- Supports one end of a cross bar on which two drumsticks come to rest.
- Datum: the axis of a pivot post on the inside of an upright plate. The post has a 7.05 mm spigot to be gripped.
- The cross bar's end is 32.3 mm in front of the datum and 0.6 mm above; it has a 4 mm stud.
- A second post's 4 mm stud comes through the plate 30 mm behind the datum and 20 mm below. It may be used.
- The plate ends 7.5 mm in front of the datum, so the bar is beyond it. A frame opening there leaves 9 mm above the datum.
- Load: 4 N down at the bar at rest, more in each blow. The bar must not sink or turn about the post.
- Quantity: 4,000 a year for left and right.

A single arm gripped on the post could slowly turn: 4 N at 32 mm is 0.13 N m, repeated with every blow. I add a second arm back to the other stud, where only 3.6 N is needed to hold that moment, and it goes under that post's nut.

The result is a flat, shallow V in 2 mm steel sheet, with both arms 11 mm wide and round-ended. At the 7 mm bore, the weakest place, the resting load gives 130 / 30 = 4 MPa, which leaves ample room for shocks. The arm stays about 3 mm below the top of the frame opening.

Laser cutting needs no tool, and the flat piece turns over to serve the other side. The end holes are 4.2 mm. The 7.0 mm bore is reamed for a 0.05 mm press fit and masked from the paint, as are the other seats.

The part in build123d (millimetres):

```python
"""Rest strap."""

import math
from build123d import *

PILOT = {4: 4.2, 5: 5.2}  # holes that locate a stud
ROCKER = (37.5, 47)
STICK = (7.5, 67)
STICK_RISE = 23
HOLDER_D = 14
STRAP_T, STRAP_W = 2, 11
SPIGOT_D = 7
REST_SLEEVE, REST_AT = 11, 30
REST_SINK = 0.4


def polar(centre, radius, angle):
    return (centre[0] + radius * math.cos(math.radians(angle)), centre[1] + radius * math.sin(math.radians(angle)))


def heading(a, b):
    return math.degrees(math.atan2(b[1] - a[1], b[0] - a[0]))


def on_lever(pivot, angle, point):
    return polar(polar(pivot, point[0], angle), point[1], angle + 90)


REST_BAR = on_lever(STICK, -STICK_RISE, (-REST_AT, REST_SINK - (HOLDER_D + REST_SLEEVE) / 2))
STRAP_ENDS = [(x - STICK[0], z - STICK[1]) for x, z in (REST_BAR, ROCKER)]


def strap_outline(spigot_hole):
    """About the stick's pivot. The front arm carries the rest bar; the rear one is bolted under the rocker post's nut"""
    with BuildSketch() as strap:
        for end in STRAP_ENDS:
            with Locations((end[0] / 2, end[1] / 2)):
                SlotCenterToCenter(math.hypot(*end), STRAP_W, rotation=heading((0, 0), end))
        Circle(spigot_hole / 2, mode=Mode.SUBTRACT)
        with Locations(*STRAP_ENDS):
            Circle(PILOT[4] / 2, mode=Mode.SUBTRACT)
    return strap.sketch


with BuildPart() as strap:
    extrude(strap_outline(SPIGOT_D), STRAP_T)

result = strap.part
```
